The carriage of a drill rig grips the edge of a ground steel rail on each side, and this thin part sets how loosely. It sits in the bolted stack outside the rail.

- The rail is 24 thick and its edge is 205 from the centre line. The spacer in the stack is also 24 thick, so without this part the carriage would have no play.
- Wanted: 0.2 to 0.4 mm of play in height.
- The stack is 635 long and reaches 240 from the centre line.
- Seven M16 bolts go through it, 92.5 apart, the middle one at half length, 223 from the centre line.
- It must never touch the rail.
- Water, grease and grit get in. Fitters take the stack apart to adjust for wear.
- 120 a year.

Since spacer and rail are equally thick, the play is simply this part's thickness. I take 0.3 mm, the middle of what is allowed, so nothing has to be ground to suit.

Wear adds to the play, and a single shim of 0.3 mm can't make up for it. After 0.1 mm of wear the play is at its limit of 0.4, and with that shim left out it would be 0.1, which is too tight. So each shim is delivered with a second, loose one of the same outline, 0.1 mm thick, which makes 120 of each a year. After 0.1 mm of wear the fitter puts the thin one in the first one's place: that brings the play back to 0.2. After 0.3 mm of wear in all, the fitter leaves the thin one out too and has 0.3 again.

Both are cut from stainless 304 foil. Rust on a shim this thin would change the play or eat it away, and a softer sheet such as plastic would creep under seven M16 bolts and let them go slack.

Each strip is 34 wide and 635 long, so it supports the stack over its whole length. Its inner edge lies 206 from the centre line, 1 mm clear of the rail. The 17.5 mm holes are closed, not open slots: the shim can't work its way out toward the rail, and the fitter, who has the bolts out anyway, loses nothing. A laser cuts it flat without burrs worth speaking of; they are stoned off, as a burr would add to the thickness.

The model, in CadQuery. Its result is the 0.3 mm shim, and the 0.1 mm one is built beside it as a piece of its own:

```python
"""Guide shim. x counts from the centre line; y runs along the rail, with half length at 1017.5; the underside is at z = 0."""

import cadquery as cq

CLEAR = {6: 6.6, 8: 9, 10: 11, 12: 13.5, 16: 17.5, 20: 22, 24: 26}
RAIL_X = (140, 205)
CARRIAGE_Y = (700, 1335)
CARRIAGE_HALF = 240
WAY_PLAY = 0.3
WEAR_SHIM_T = 0.1  # of the shim that takes this one's place after 0.1 of wear
CARRIAGE_MIDDLE = sum(CARRIAGE_Y) / 2
KEEPER_BOLTS = [(223, CARRIAGE_MIDDLE + 92.5 * k) for k in range(-3, 4)]


def guide_strip(thick, inner, hole=CLEAR[16]):
    return (
        cq.Workplane("XY")
        .moveTo((inner + CARRIAGE_HALF) / 2, CARRIAGE_MIDDLE)
        .rect(CARRIAGE_HALF - inner, CARRIAGE_Y[1] - CARRIAGE_Y[0])
        .pushPoints(KEEPER_BOLTS)
        .circle(hole / 2)
        .extrude(thick)
    )


shim = guide_strip(WAY_PLAY, RAIL_X[1] + 1)

# Delivered loose with the shim; for cutting it, export wear_shim
wear_shim = guide_strip(WEAR_SHIM_T, RAIL_X[1] + 1)

result = shim
```
